A gas spring helps to hold up a robot's arm. Each of its two eyes hangs on a pin that stands out of an iron casting on one side only. I need that pin.

Measure from the casting's face. Inward there is a 50 mm bore, 56 mm deep and open behind. Outward, the eye's spherical roller bearing, 40 x 80 x 28, has its middle at 35 mm. Beyond it a loose spacer reaches to 60 mm, where a cap with an M10 screw clamps spacer and inner ring against your pin. A second cap with an M10 screw, behind the bore, pulls the pin home.

The spring pulls square to the pin with up to 24 kN and swings as the arm moves. The pin must not turn or work loose. It stands in open factory air. Quantity: 800 a year.

The pin is a cantilever, and the worst section lies at the casting's face: 24 kN x 35 mm = 840 N m, over a 50 mm shank 68 MPa. 42CrMo4 as sold bears that without heat treatment. I turn the pin, grind the bearing seat and blacken it against rust.

The shank is 50.02 mm for a press fit and 55.9 long, so it ends short of the cap that draws it in. A 64 mm collar, 10 thick, seats on the face. From there a 48 mm shoulder runs to 21 mm, where the bearing's inner ring begins.

The seat is ground to 40.01 mm and ends at 59.5, half a millimetre short of the outer cap, so that the cap clamps the spacer and ring and not the pin's end. Both ends have M10 threads 24 mm deep.

The part in FreeCAD (millimetres):

```python
"""Balancer pin."""

import FreeCAD as App
import Part
from FreeCAD import Vector

Z = Vector(0, 0, 1)
O = Vector(0, 0, 0)
STOCK = 4  # with 2 more, how far a hole's cutter stands out of its mouth
LEAD = 0.5
TIGHT = 0.02
SNUG = 0.01
PITCH = {3: 0.5, 4: 0.7, 5: 0.8, 6: 1, 8: 1.25, 10: 1.5, 12: 1.75, 16: 2, 20: 2.5}
CORE = {3: 2.5, 4: 3.3, 5: 4.2, 6: 5, 8: 6.8, 10: 8.5, 12: 10.2, 16: 14, 20: 17.5}
BEARINGS = {"61826": (130, 165, 18), "6011": (55, 90, 18), "6007": (35, 62, 14),
            "3204": (20, 47, 20.6), "6204": (20, 47, 14), "6904": (20, 37, 9), "6804": (20, 32, 7), "3202": (15, 35, 15.9), "22208": (40, 80, 28)}
PIN_D = 50
PIN_SEAT = 55
PIN_COLLAR = (64, 10)
EYE_AT = 35
PIN_SHOULDER = 48
PIN_CAP_AT = 60


def spun(profile):
    """A half section (radius, length) revolved about the z axis."""
    points = [Vector(r, 0, z) for r, z in profile]
    face = Part.Face(Part.makePolygon(points + points[:1]))
    return face.revolve(O, Z, 360)


def tapped_hole(d, deep):
    """The cutter of a tapped hole that goes down from the origin."""
    core, end = CORE[d], deep + 3 * PITCH[d]
    point = 0.3 * core
    return spun([
        (0, STOCK + 2), (d / 2, STOCK + 2),
        (d / 2, -deep), (core / 2, -deep),
        (core / 2, -end), (0, -end - point),
    ])


EYE_RACE = BEARINGS["22208"]
RACE_FROM = EYE_AT - EYE_RACE[2] / 2
PIN_END, PIN_SHANK = PIN_CAP_AT - 0.5, PIN_SEAT + 0.9  # both ends stop short of their caps, which clamp the bearing and draw the shank in

shank_r = (PIN_D + TIGHT) / 2
collar_r = PIN_COLLAR[0] / 2
shoulder_r = PIN_SHOULDER / 2
journal_r = (EYE_RACE[0] + SNUG) / 2

# The half section of the pin, with its square outside corners broken.
BALANCER_PIN = [
    (0, -PIN_SHANK),
    (shank_r - LEAD, -PIN_SHANK), (shank_r, -PIN_SHANK + LEAD),
    (shank_r, 0),
    (collar_r - LEAD, 0), (collar_r, LEAD),
    (collar_r, PIN_COLLAR[1] - LEAD), (collar_r - LEAD, PIN_COLLAR[1]),
    (shoulder_r, PIN_COLLAR[1]),
    (shoulder_r, RACE_FROM - LEAD), (shoulder_r - LEAD, RACE_FROM),
    (journal_r, RACE_FROM),
    (journal_r, PIN_END - LEAD), (journal_r - LEAD, PIN_END),
    (0, PIN_END),
]

# cap screw holes, one in each end
cap_screw = tapped_hole(10, 24)
top_hole = cap_screw.translated(Z * PIN_END)
bottom_hole = cap_screw.rotated(O, Vector(1, 0, 0), 180).translated(Z * -PIN_SHANK)

result = spun(BALANCER_PIN).cut(top_hole).cut(bottom_hole)
Part.show(result)
```
